One piece has to turn a piston's 5.9 mm lift into the outward slide of three gripper jaws at 120 degrees, and pull them back. With z from its lower end and the jaws closed, it stands in the piston's 12 mm seat, 1.6 deep, over a 2.5 mm floor with a 5.3 mm hole that must not leak; it slides in an aluminium guide, 12 mm before anodising, from z 7.5 to 16.2 with a lip seal, and has room up to z 24.1 and to radius 20 in slots 8.4 wide, 7.5 between them. Each jaw starts at z 20 and has a T-groove, 8 wide and 3 deep behind 3 mm lips with a 4 mm gap, whose floor is at radius 14.8 there and leans inward 35 degrees; the piston pushes with 754 N and pulls with 686 N, greased for life, in 2,000 grippers a year.

Sliding pressure decides the material. In the closing pull each wedge takes 686/3 = 229 N, which the slope turns into 229 / sin 35° = 399 N on the lips. Closed, only 3.6 × 4.4 mm overlaps, so the pressure is 25 MPa, sliding. I use C45 with wedges and rod hardened and ground.

The blank is turned, and three arms 7.6 wide are milled from it. Each becomes a T: a head 2.9 thick, for 0.1 of play in the groove, on a web of 3.2. The lower ends of the heads are chamfered, because they enter the jaws first.

The rod is 11.96, with a slim lead-in for the seal and a relief under the arms where the grinding wheel runs out. An M5 thread in it takes a screw through the piston. It begins 6 up, so the screw has 8.5 mm to stretch with the piston's floor. A seat in the rod's end holds a small O-ring round the screw.

The model, in build123d:

```python
"""Cam."""

import math
from build123d import *

JAW_ANGLES = (90, 210, 330)
JAW_STROKE = 4  # 8 on the diameter
WEDGE_ANGLE = 35  # from the axis
WEDGE_SLOPE = math.tan(math.radians(WEDGE_ANGLE))  # jaw travel to piston travel
LOST_STROKE = 0.2  # of the piston: it takes up the wedges' play at each reversal
PISTON_STROKE = round(JAW_STROKE / WEDGE_SLOPE + LOST_STROKE, 1)
PITCH = {2.5: 0.45, 4: 0.7, 5: 0.8}  # ISO metric coarse threads
RUN_OUT = 2  # pitches drilled past a blind thread
SLOT_Z = 32
RECESS_DEPTH = 2
GUIDE_Z = 19.5
ROD_BORE_D = 12
WEDGE_R = 14.8  # the groove's floor from the axis, at the height of the jaw's underside
TEE_W, TEE_T = 8, 3  # the groove's head; its floor and lips are ground, like the wedge's faces
TEE_NECK = 4
WEDGE_PLAY = 0.1  # across the working faces
WEDGE_W, WEB_W = TEE_W - 0.4, TEE_NECK - 0.8  # the head steers the web in between the lips
WEDGE_LEAD = 0.5  # chamfers round the lower end of the head, which enters first
UNDERCUT_W = 3.5  # room for the jaw's lips
RING_T = 1.75
CAP_Z = RECESS_DEPTH + RING_T
CAP_H = 5.75
PISTON_Z = CAP_Z + CAP_H
PISTON_CUP_Z = GUIDE_Z - PISTON_STROKE - PISTON_Z  # its floor lands on the guide, outside the rod
PILOT_DEPTH = 1.6  # the rod's seat
BOLT_D = 5
BOLT_HOLE_D = 5.3
CAM_Z = PISTON_Z + PISTON_CUP_Z - PILOT_DEPTH
ROD_D, ROD_L = ROD_BORE_D - 0.04, 16.5  # hardened and ground; it has 0.01 to 0.02 of play in the anodised guide
ROD_LEAD = (0.3, 0.7)  # across and along: lead-in for the rod seal
CAM_D, CAM_H = 31, 23.6
ARM_ANGLES = tuple(a - JAW_ANGLES[0] for a in JAW_ANGLES)
CAM_ROOT_R = 10  # between the wedges
RELIEF_D, RELIEF_W = 11.5, 0.7  # the grinding wheel's run-out under the wedges
BOLT_SEAT_D, BOLT_SEAT_DEPTH = 7.4, 0.8  # for the bolt's O-ring, 5 x 1, in the rod's end
BOLT_FREE_L, CAM_THREAD_DEPTH = 6, 9  # the thread begins so far up the rod, so that the bolt has a length to stretch
UP = (Align.CENTER, Align.CENTER, Align.MIN)
OUTWARD = (Align.MIN, Align.CENTER)


def polar(radius, angle):
    return radius * math.cos(math.radians(angle)), radius * math.sin(math.radians(angle))


def turned(angles):
    return [Rot(0, 0, a) for a in angles]


def core_d(thread):
    return thread - PITCH[thread]


def drilled_depth(thread, depth):
    return depth + RUN_OUT * PITCH[thread]


def wedge_plane(x, z):
    """The plane of a wedge face through (x, 0, z): its x runs down the slope, its normal points outward and up."""
    across, along = polar(1, WEDGE_ANGLE)
    return Plane(origin=(x, 0, z), x_dir=(along, 0, -across), z_dir=(across, 0, along))


def half_section(points):
    """The half section of a round piece, from (radius, z) corners."""
    with BuildSketch(Plane.XZ) as section:
        with BuildLine():
            Polyline(*points, close=True)
        make_face()
    return section.sketch


# three T-shaped wedges on the piston rod
rod, tip = ROD_D / 2, CAM_D / 2
with BuildPart() as cam:
    # three arms; turning cuts each head's lower end to a narrow tip, which finds the jaw's groove with room to spare
    with BuildSketch(Plane.XY.offset(ROD_L)) as star:
        with Locations(*turned(ARM_ANGLES)):
            Rectangle(CAM_D, WEDGE_W, align=OUTWARD)
        fillet(star.vertices().sort_by_distance((0, 0, 0))[:len(ARM_ANGLES)], CAM_ROOT_R)
        with Locations(Rot(0, 0, 180)):
            Circle(tip, mode=Mode.INTERSECT)
    extrude(amount=CAM_H - ROD_L)
    # on each: the face that pushes the jaw, and an undercut each side whose roof pulls it
    for angle in ARM_ANGLES:
        face = Plane(Rot(0, 0, angle) * wedge_plane(WEDGE_R, SLOT_Z - CAM_Z).location)
        with BuildSketch(face.offset(-WEDGE_PLAY / 2)):
            Rectangle(CAM_D, TEE_W)
        extrude(amount=CAM_H, mode=Mode.SUBTRACT)
        with BuildSketch(face.offset(WEDGE_PLAY / 2 - TEE_T)):
            Rectangle(CAM_D, CAM_D)
            Rectangle(CAM_D, WEB_W, mode=Mode.SUBTRACT)
        extrude(amount=-UNDERCUT_W, mode=Mode.SUBTRACT)
        # lead-ins under the flanks of its head
        with BuildSketch(Plane.YZ.rotated((0, 0, angle)).offset(WEDGE_R - TEE_T)):
            with Locations((0, ROD_L)):
                Polygon((WEDGE_W / 2 - WEDGE_LEAD, 0), (WEDGE_W / 2, 0), (WEDGE_W / 2, WEDGE_LEAD), align=None)
            mirror(about=Plane.YZ)
        extrude(amount=2 * TEE_T, mode=Mode.SUBTRACT)
    # and under its tip
    revolve(half_section([(tip - WEDGE_LEAD, ROD_L), (tip + 1, ROD_L), (tip + 1, ROD_L + WEDGE_LEAD + 1)]), Axis.Z, mode=Mode.SUBTRACT)
    # the rod, with a lead-in for its seal; in it the O-ring's seat, the bolt's free length and its thread
    revolve(half_section([(0, 0), (rod - ROD_LEAD[0], 0), (rod, ROD_LEAD[1]), (rod, ROD_L - RELIEF_W),
                          (RELIEF_D / 2, ROD_L - RELIEF_W), (RELIEF_D / 2, ROD_L), (0, ROD_L)]), Axis.Z)
    Cylinder(BOLT_SEAT_D / 2, BOLT_SEAT_DEPTH, align=UP, mode=Mode.SUBTRACT)
    Cylinder(BOLT_HOLE_D / 2, BOLT_FREE_L, align=UP, mode=Mode.SUBTRACT)
    Cylinder(BOLT_D / 2, BOLT_FREE_L + CAM_THREAD_DEPTH, align=UP, mode=Mode.SUBTRACT)
    Cylinder(core_d(BOLT_D) / 2, BOLT_FREE_L + drilled_depth(BOLT_D, CAM_THREAD_DEPTH), align=UP, mode=Mode.SUBTRACT)

result = cam.part
```
